A quadcopter holds its height by air pressure. The sensor is upset by light and by gusts from the propellers, so it needs a shield. Datum: centre of the sensor's top face.

- Sensor: 2.5 by 2 mm, with a pressure port in its top, 0.6 and 0.4 mm off centre.
- Above it, at z 1.75, is the flat end of a ring on the body's cover, 4 mm outside and 2.3 mm inside.
- Still air must reach the port; light and draught must not.
- The cover goes on last, straight down, and comes off again for repair without pulling at the sensor.
- The gap varies a little from one body to the next.
- 100,000 a year.

Open-cell foam lets pressure through but slows a gust and blocks light. I cut it from strip, 4 mm square, to match the ring above. It overlaps the sensor by 0.75 mm on two sides and 1 mm on the other two, so the port stays covered if the cover sits slightly off.

The foam is 2.5 mm thick in a gap of 1.75 mm. That squeeze of 30 % takes up the variation between bodies. Only the top is adhesive: the pad stays with the cover when it is lifted, and no glue can reach the port. The corners are rounded to 0.8 mm.

The model, in OpenSCAD:

```openscad
// Barometer pad. Open-cell foam, adhesive on top only: its bare face lies on the sensor, so air reaches the port, and light and draught don't.

$fn = 96;

PAD_R = 0.8;
BARO_PAD_W = 4;
BARO_PAD_T = 2.5;
width = BARO_PAD_W;
length = BARO_PAD_W;
thickness = BARO_PAD_T;

module rounded_rectangle(w, l, r) {
    offset(r = r)
        square([w - 2 * r, l - 2 * r], center = true);
}

linear_extrude(height = thickness)
    rounded_rectangle(width, length, PAD_R);
```
